A cabinet door is a flat steel sheet, 2 mm thick, 469 mm wide and 849 high, and it bows when its latch pulls it onto a foam seal. It needs a stiffener on its inside, upright, about 100 mm from the front edge and behind the latch, which sits 52 mm from that edge. There the door offers 700 mm of height, and the equipment inside leaves 26 mm of depth. The same piece must take the door's earth wire: a ring terminal 12 mm wide on an M6 screw with its nut, reachable by spanner. Expect a hand pull of 100 N at the latch. There are two doors to a machine, so 600 pieces a year.

A 2 mm sheet bends easily because it has no depth. Over its full 469 mm width its second moment of area is 469 x 2³ / 12 = 313 mm⁴. A 20 x 20 x 2 mm angle alone has about 2,900 mm⁴, some nine times as much, and stands only 20 mm into the 26 mm of free depth.

One leg lies flat on the door for welding, and the other stands up as the rib. S235 angle is a stock section that welds to the door, so the piece is only sawn to 600 mm and drilled. That length stays inside the 700 mm available and covers most of the door's height.

The upright leg also serves as the earth point. A 6.6 mm hole at mid-length, 12 mm from the door, takes the M6 screw. The 12 mm terminal then clears the flat leg by 4 mm and stays 2 mm inside the free edge. No hole shows on the outside of the door.

CAD program (CadQuery, mm):

```python
"""Door rib."""

import cadquery as cq

CLEAR = {3: 3.4, 4: 4.5, 5: 5.5, 6: 6.6, 8: 9, 10: 11, 12: 13.5}

DOOR_RIB = (20, 2, 600)  # angle: leg, wall, length
RIB_EARTH = 12  # from the door

leg, wall, length = DOOR_RIB
earth = cq.Workplane("XZ", origin=(RIB_EARTH, 0, 0)).circle(CLEAR[6] / 2).extrude(-wall)

result = (
    cq.Workplane("XY")
    .polyline([(0, 0), (leg, 0), (leg, wall), (wall, wall), (wall, leg), (0, leg)])
    .close()
    .extrude(length / 2, both=True)
    .cut(earth)
)
```
